The wearer of a prosthetic hand switches it on and off with a button on the back of the hand, often by feel.

Heights are from the top of the circuit board, under the middle of the button:
- Switch on the board: body 6 x 6 mm and 3.5 mm high; round knob 3.5 mm across, its top at 5.0 mm. It needs 3.5 N and moves 0.25 mm.
- Cover over it: inside at 6.5 mm, outside at about 8.3 mm. Its opening will be cut to suit the button.
- Toward the wrist, a status light's edge lies 6.8 mm from the button's middle.
- The button must not fall out, and must not be pressed by a table top that the hand merely rests on with its edge.
- It goes on with the board, before the cover.
- 300 a year.

It is a small visible piece with a fine surface and hardly any load, at a few hundred a year: resin printing gives it without a mould.

The button is an oval, 18 mm across the hand and 6.5 mm along it, so a fingertip finds it without looking. Its top is 9.2 mm above the board. It stands about 0.9 mm out of the cover: enough to feel, too little to snag. A table top under the hand's edge doesn't reach the back, where the button sits. A hand laid on its back can press it, though, for 0.9 mm is more than the 0.25 mm stroke. The rim is rounded by 0.9 mm.

The foot starts at 4.0 mm, half a millimetre above the switch's body, so the 0.25 mm stroke ends in the switch and not on its housing. A blind hole, 3.7 mm across and 1 mm deep, sits on the knob and is glued there.

Round the foot runs a lip 0.9 mm wide and 0.8 mm thick. It is wider than the cover's opening, so the button can't come out even if the glue lets go. The lip reaches 4.15 mm toward the wrist, clear of the light.

The part in CadQuery (millimetres):

```python
"""Power button. X runs toward the fingers, Z out of the back of the hand; the board's top under the button's middle is at X = 32.5, Y = 0, Z = 18.2."""

import cadquery as cq

BOND = 0.2
KEY_X = 32.5
KEY_SIZE = (6.5, 18)
KEY_TOP = 27.4
BOARD_Z = 17
BOARD_T = 1.2
SWITCH_H = 5
SWITCH_KNOB = 3.5
BOARD_TOP = BOARD_Z + BOARD_T


def oval_plate(size, at, zs, grow=0):
    """A round-ended plate that lies across the hand."""
    return (
        cq.Workplane("XY", origin=(at, 0, zs[0]))
        .slot2D(size[1] + 2 * grow, size[0] + 2 * grow, 90)
        .extrude(zs[1] - zs[0])
    )


foot = BOARD_TOP + SWITCH_H - 1
knob_hole = (
    cq.Workplane("XY", origin=(KEY_X, 0, foot))
    .circle((SWITCH_KNOB + BOND) / 2)
    .extrude(1)
)
button = (
    oval_plate(KEY_SIZE, KEY_X, (foot, KEY_TOP))
    .faces(">Z")
    .edges()
    .fillet(0.9)
    .union(oval_plate(KEY_SIZE, KEY_X, (foot, foot + 0.8), 0.9))
    .cut(knob_hole)
)

result = button
```
